This shaft swings the three blade pairs of a 12 kV earthing switch through 70°, by hand.

- Datum: the middle pole's plane; the drive side is positive.
- Greased bushes, bored 30 mm, lie from 346 to 358 mm on both sides. The shaft is pushed in through them from one end.
- A copper bar, 40 x 15 mm, lies along the shaft from -334.5 to 302 mm, its inner face 11 mm from the axis. M10 bolts pull it down at ±40 mm from each pole (poles at 0 and ±250), and at 110 and 140 mm.
- Three sleeves bored 30 mm are held by 8 mm cross pins: the interlock lever's at 315.5 mm, the stop cam's at 381 mm and the crank's at 471 mm. The crank's sleeve starts at 446 mm, and its pin is 108° round from the others, clockwise as seen from the drive side. The others stand square to the copper bar's face.
- Load: 160 Nm from a 90 mm crank whose arm is at 551 mm, so 1.8 kN.
- The near end may reach -400 mm.
- Dry room; 1,000 a year.

The overhung crank loads this shaft hardest at the copper bar's last bolt, 290 mm out. There 1.78 kN x 199 mm x 642/704 = 323 Nm bends a section that flat and hole cut to about 1,100 mm³, so up to 290 MPa before torsion is added. Mild steel could yield. I use quenched and tempered 42CrMo4.

The shaft is turned to 29.8 mm, for 0.2 mm of play in the bushes, and is 877 mm long. It has no shoulders, since it has to pass through both bushes, and its ends are chamfered 1 mm.

A flat milled 11 mm from the axis seats the copper bar. It is 20 mm wide, so the bar can't rock or roll round the shaft. It runs 0.5 mm past the bar at each end and stops short of the bushes, where the shaft stays round. Eight M10 holes are tapped square to the flat, through 26 mm of steel.

The three cross holes fix each sleeve along and around the shaft. The crank's hole is turned 108° from the rest, to set the arm's angle.

CAD program (CadQuery, mm):

```python
"""Earthing shaft, along z from its near end: z = 0 is -390 mm from the middle pole's plane. The copper bar lies on the +x side."""

from math import cos, radians, sin
import cadquery as cq

POLES = (-250, 0, 250)
FRAME_Y = 350
FRAME_T = 4
WEB_Y = FRAME_Y + FRAME_T
BORE = 30
SHAFT_D, SHAFT_CHAMFER = BORE - 0.2, 1
NEAR_END = -390
EARTH_END = 487
BUSH_L = 4
HUB_L = 26
PIN_D = 8
SHIM_T = 1
DISC_T = 10
THRUST_Y = FRAME_Y - BUSH_L - 0.5  # end play against the bushes
ROTOR_Y = THRUST_Y - SHIM_T - DISC_T
SHAFT_FLAT = 11
FOOT_L = 52
FOOT_BOLT_Y = 40
LINK_END = POLES[-1] + FOOT_L
FLAT_FROM, FLAT_TO = -ROTOR_Y - 0.5, LINK_END + 0.5
FOOT_BOLTS = [y + s * FOOT_BOLT_Y for y in POLES for s in (-1, 1)]
BRAID_Y = 125
BRAID_W = 60
BRAID_BOLTS = [BRAID_Y + s * BRAID_W / 4 for s in (-1, 1)]
CAM_T = 8
STOP_BLOCK = (16, 20, 10)
CAM_Y = WEB_Y + STOP_BLOCK[1] / 2
BAR_PLAY = 0.5
BAR_Y = ROTOR_Y + 2.5
LEVER_Y = BAR_Y - BAR_PLAY - CAM_T / 2
EARTH_SLEEVE_Y = 446
SLEEVE_PIN = 25
EARTH_CRANK = 108


def spoke(r, angle):
    return cq.Vector(r * cos(radians(angle)), r * sin(radians(angle)), 0)


CAM_PIN = (CAM_T + HUB_L) / 2
EARTH_SHAFT = (NEAR_END, EARTH_END, [(LEVER_Y - CAM_PIN, 0, PIN_D), (CAM_Y + CAM_PIN, 0, PIN_D),
                                     (EARTH_SLEEVE_Y + SLEEVE_PIN, -EARTH_CRANK, PIN_D),
                                     *[(y, 0, 10) for y in FOOT_BOLTS + BRAID_BOLTS]])


def shaft(start, end, holes):
    bar = (
        cq.Workplane("XY")
        .circle(SHAFT_D / 2)
        .extrude(end - start)
        .edges("%CIRCLE")
        .chamfer(SHAFT_CHAMFER)
    )
    for y, angle, d in holes:
        plane = cq.Plane(origin=(0, 0, y - start), xDir=(0, 0, 1), normal=spoke(1, angle))
        bar = bar.cut(cq.Workplane(plane).circle(d / 2).extrude(BORE, both=True))
    return bar


# seat of the link bar
seat = (
    cq.Workplane("XY")
    .box(BORE, BORE, FLAT_TO - FLAT_FROM, centered=(True, True, False))
    .translate((SHAFT_FLAT + BORE / 2, 0, FLAT_FROM - NEAR_END))
)

result = shaft(*EARTH_SHAFT).cut(seat)
```
